In a digital depth gauge this part guides the reading head along a fixed beam and pushes the measuring rod with up to 30 N. From its rear end, the beam's centre line and the beam's back, its neighbours are: the beam, 16 mm wide with edges 3.3 mm thick and a raised middle 14.2 mm wide and 4 mm high; a flat circuit board to be carried 0.2 mm above that; a 0.8 mm gib with 1.2 mm of room on one edge, pressed by M2 screws at 8 and 36 mm and an M2.5 lock screw at 31 mm giving 200 N; and two 1 mm rivets for the rod at 22 and 32 mm. Four 1.4 mm housing screws enter from behind at 4.5 and 39.5 mm, and two board screw heads, 2.7 × 1.15 mm, sit at 22.3 mm, all 10.7 mm either side of a line 0.5 mm toward the gib; the length may not exceed 43.7 mm, and 4,000 are made yearly.

The slide needs a hard guide but soft, tappable rails. It is therefore milled from 420 flat bar, and only the guide is induction hardened, then ground.

A T-slot runs straight through, so cutters and grinding wheels can pass. It is 17.2 mm wide for beam and gib, and 3.36 mm high, which leaves 0.06 mm of play on the beam's edges. The 14.6 mm mouth clears the raised middle by 0.2 mm a side. Rails 4.2 mm high carry the board 0.2 mm above the beam.

The body is 43.2 × 27 mm with a 2 mm floor. The gib-side rail is 4.8 mm thick, over ten turns of the lock thread. Its 200 N acts about 2.7 mm above the floor's middle; if only 8 mm of floor resisted, stress is 540/5.3 + 200/16 = 114 MPa.

Counterbores sink the housing screws, 1.4 mm pockets clear the board screws, and countersinks let the rivets set flush.

The model, in FreeCAD:

```python
"""Slider.

x runs from its rear end, y from its own middle, 0.5 mm toward the gib from the beam's centre line,
and z from the top of the rails, 4.2 mm above the beam's back.
"""

import FreeCAD as App
import Part
from FreeCAD import Vector

FACE_X = 219.5
BEAM_W = 16
BEAM_T = 4
TOP_W, STEP_D = 14.2, 0.7  # a step along each edge takes the slider's lip, so that the board can be flat
TICK_X = 6.5
ROD_L = 195
ROD_RIVETS, RIVET_D, RIVET_HEAD = (4, 14), 1.05, 1.8  # a 1 mm rivet swells to fill its hole
HEAD_X, HEAD_Y = 19.5, 0.5
ROD_OUT = HEAD_X - TICK_X
ROD_X = FACE_X + ROD_OUT - ROD_L
SENSOR_GAP, SLIDE_PLAY, SIDE_ROOM, GIB_ROOM = 0.2, 0.06, 0.2, 1.2
RAIL_H = BEAM_T + SENSOR_GAP
SLIDER_L, SLIDER_W, FLOOR_T = 43.2, 27, 2
GUIDE_Y = -BEAM_W / 2 - HEAD_Y
GUIDE_W, GUIDE_H, MOUTH_W = BEAM_W + GIB_ROOM, BEAM_T - STEP_D + SLIDE_PLAY, TOP_W + 2 * SIDE_ROOM
SLIDER_T, GIB_Z = RAIL_H + FLOOR_T, GUIDE_H / 2 - RAIL_H
SCREW_Y = 10.7
CASE_SCREWS = [(x, y) for x in (4.5, 39.5) for y in (-SCREW_Y, SCREW_Y)]
BOARD_SCREWS = [(22.3, y) for y in (-SCREW_Y, SCREW_Y)]
SCREW_CLEAR, RELIEF_D, RELIEF_H, COUNTERBORE_H = 1.6, 3, 1.4, 1.3
SLIDER_RIVETS = [(ROD_X - HEAD_X + x, -HEAD_Y) for x in ROD_RIVETS]
GIB_RUNS = (6, 20, 6)
GIB_X = 22
GIB_ARM = 4
M2 = 2
GIB_SCREWS = [GIB_X + side * (GIB_RUNS[1] / 2 + GIB_ARM) for side in (-1, 1)]
LOCK_X = 31
LOCK_D = 2.5

# a T-slot for beam and gib, whose lips keep the board off the scale
guide = Part.makeBox(SLIDER_L, GUIDE_W, GUIDE_H, Vector(0, GUIDE_Y, -RAIL_H))
mouth = Part.makeBox(SLIDER_L, MOUTH_W, RAIL_H, Vector(0, -HEAD_Y - MOUTH_W / 2, -RAIL_H))

side_holes = [
    Part.makeCylinder(d / 2, SLIDER_W, Vector(x, 0, GIB_Z), Vector(0, 1, 0))
    for x, d in [(x, M2) for x in GIB_SCREWS] + [(LOCK_X, LOCK_D)]
]

holes = [Part.makeCylinder(RELIEF_D / 2, RELIEF_H, Vector(x, y, -RELIEF_H)) for x, y in BOARD_SCREWS]
for x, y in CASE_SCREWS:
    bottom = Vector(x, y, -SLIDER_T)
    holes.append(Part.makeCylinder(SCREW_CLEAR / 2, SLIDER_T, bottom))
    holes.append(Part.makeCylinder(RELIEF_D / 2, COUNTERBORE_H, bottom))
for x, y in SLIDER_RIVETS:
    bottom = Vector(x, y, -SLIDER_T)
    holes.append(Part.makeCylinder(RIVET_D / 2, SLIDER_T, bottom))
    holes.append(Part.makeCone(RIVET_HEAD / 2, 0, RIVET_HEAD / 2, bottom))

slider = Part.makeBox(SLIDER_L, SLIDER_W, SLIDER_T, Vector(0, -SLIDER_W / 2, -SLIDER_T))
for tool in [guide, mouth] + holes + side_holes:
    slider = slider.cut(tool)

result = slider.removeSplitter()
Part.show(result)
```
